After its final test, each motor gets a mark that shows it has passed, with the inspector's initials and the date.

- Place: the flat top of an anodised aluminium body, 84 mm wide, centred 86 mm behind the mounting face. Nothing else is near.
- Writing field: at least 30 x 12 mm.
- It must stay on and readable on a body that runs hot to the touch and is hosed down.
- It must not stand up enough to catch a cloth.
- 500 a year.

A hot, wet surface rules out paper, so this is polyester film with its own adhesive. Ink rubs off bare polyester, so the film is bought with a matt coating made for writing, and filled in with a waterproof permanent marker. At 38 x 16 mm it holds the writing field with a margin of at least 2 mm all round, and lies well inside the 84 mm flat.

The film is 0.2 mm thick, too thin to catch a cloth. Its corners are rounded to 0.5 mm, since a sharp corner is where a label starts to peel. Five hundred a year is little for a cutting die, so the outline is cut by laser from sheet.

CAD program (build123d, mm):

```python
"""Inspection sticker: polyester film with a matt coating for writing, filled in with a waterproof permanent marker.

The origin is the middle of its glued face, which goes 86 mm behind the mounting face; X runs along the motor.
"""

from build123d import *

STICKER = (38, 16, 0.5)
FILM_T = 0.2


def film_outline(size):
    with BuildSketch() as outline:
        RectangleRounded(*size)
    return outline.sketch


size = STICKER

with BuildPart() as label:
    extrude(film_outline(size), amount=FILM_T)

result = label.part
```
